The spigot joins a suction head to the foot of its stem and carries the vacuum between them. A user can turn the head to any angle and lock it. Heights are from the joint face between head and foot.

- Head, below: G1/8 port, with an O-ring of 10 x 1 in a face recess 0.8 deep and 12.5 wide. The port opens into a chamber with its roof at -6.8. Loose foam lies lower down, and the spigot's mouth must not come near it.
- Foot, above: socket of 10 x 13.6, with a recess of 15.6 x 1.7 at its mouth.
- M4 set screw, flat point, at 9.8; a coat on its thread seals its hole. An M5 side port at the same height must reach the air bore.
- Loads: 200 N pull; 150 N across at -13.
- Flow: up to 60 L/min.
- 1,500 a year.

The set screw presses on a thin hollow shank, so I take 7075-T6, anodised. It is turned from bar, with the thread cut from the other end.

The stud is 6.8 long and ends level with the chamber's roof, clear of the foam. A flange of 15 x 1.5 closes the face seal, and a plain neck under it centres the ring. At the thread relief, 8.3 outside and 5.1 inside, the side load gives 150 N x 12.2 mm / 48 mm³ = 38 MPa.

The shank is 9.92. A groove all round at 9.8, with a floor 8.4 across and 3.2 wide, takes the screw's point at any angle. Its sloped sides keep the head from dropping.

Two grooves for 8 x 1 O-rings sit below it, so the side port lies within the sealed space. A 2 mm slot across the top joins groove and bore. A broached 5 mm hexagon in the bore takes the tightening key, so no spanner flats are needed outside.

The model, in build123d:

```python
"""Spigot. Its flange bears on z = 0."""

from build123d import *

BREAK = 0.3  # edge break and lead-in
PIPE_D = 9.728
RING_GLAND, RING_GROOVE = 0.8, 1.3  # squeezes the O-rings' cord of 1 by 20%
SHEET = 0.3  # thin sheet between two layers of foam in the head
LAND_H = 2.8
GASKET_GAP = 0.55
HEAD_H = 13
STACK_DEPTH = LAND_H + SHEET + 2 * GASKET_GAP  # what fills the head's body below the chamber, foam included
CHAMBER_DEPTH = 2
SPIGOT_D, SPIGOT_PLAY, SPIGOT_H = 10, 0.08, 13.2  # the coats take 0.035 of the play
SPIGOT_THREAD_L = HEAD_H - STACK_DEPTH - CHAMBER_DEPTH  # G1/8 stud, ISO 228; it ends level with the chamber's roof, which keeps its mouth clear of the foam
SPIGOT_BORE = 5.1
SPIGOT_KEY, SPIGOT_KEY_DEPTH = 5, 6
FLANGE_D, FLANGE_T = 15, 1.5
SPIGOT_RINGS_Z = (3.4, 5.7)
LOCK_D, LOCK_W = 8.4, 3.2  # floor of the set screw's groove
VENT_W = 2  # slot across the top: joins groove and side port to the bore, clear of the set screw's point
RING_NECK = 0.8  # plain neck that centres a face ring
PIPE_RELIEF_D, RELIEF_W = 8.3, 1.5
SIDE_Z = 9.8  # set screw and side port
UP = (Align.CENTER, Align.CENTER, Align.MIN)


def half_section(*corners):
    """The outline of a turned shape, from (diameter, z) corners."""
    with BuildSketch(Plane.XZ) as section:
        Polygon(*[(d / 2, z) for d, z in corners], align=None)
    return section.sketch


def hexagon(flats, z):
    with BuildSketch(Plane.XY.offset(z)) as outline:
        RegularPolygon(flats / 2, 6, major_radius=False)
    return outline.sketch


def rims(part, d, z):
    """The round edges of that diameter at that height."""
    return part.edges().filter_by(GeomType.CIRCLE).filter_by(lambda e: abs(2 * e.radius - d) < 1e-3 and abs(e.arc_center.Z - z) < 1e-3)


shank = SPIGOT_D - SPIGOT_PLAY
flank = (shank - LOCK_D) / 2
with BuildPart() as spigot:
    revolve(half_section((0, -SPIGOT_THREAD_L), (PIPE_D, -SPIGOT_THREAD_L), (PIPE_D, 0), (FLANGE_D, 0), (FLANGE_D, FLANGE_T), (shank, FLANGE_T), (shank, SPIGOT_H), (0, SPIGOT_H)), Axis.Z)
    chamfer(rims(spigot, PIPE_D, -SPIGOT_THREAD_L), (PIPE_D - PIPE_RELIEF_D) / 2)
    chamfer(rims(spigot, FLANGE_D, FLANGE_T) + rims(spigot, shank, SPIGOT_H), BREAK)
    with Locations((0, 0, -RING_NECK - RELIEF_W / 2)):
        Cylinder(FLANGE_D / 2, RELIEF_W, mode=Mode.SUBTRACT)
        Cylinder(PIPE_RELIEF_D / 2, RELIEF_W)
    with Locations(*[(0, 0, z) for z in SPIGOT_RINGS_Z]):
        Cylinder(FLANGE_D / 2, RING_GROOVE, mode=Mode.SUBTRACT)
        Cylinder(SPIGOT_D / 2 - RING_GLAND, RING_GROOVE)
    revolve(half_section((shank, SIDE_Z - LOCK_W / 2 - flank), (shank, SIDE_Z + LOCK_W / 2 + flank), (LOCK_D, SIDE_Z + LOCK_W / 2), (LOCK_D, SIDE_Z - LOCK_W / 2)), Axis.Z, mode=Mode.SUBTRACT)
    Hole(SPIGOT_BORE / 2)
    extrude(hexagon(SPIGOT_KEY, SPIGOT_H), -SPIGOT_KEY_DEPTH, mode=Mode.SUBTRACT)
    with Locations((0, 0, SIDE_Z + LOCK_W / 2)):
        Box(FLANGE_D, VENT_W, SPIGOT_H, align=UP, mode=Mode.SUBTRACT)

result = spigot.part
```
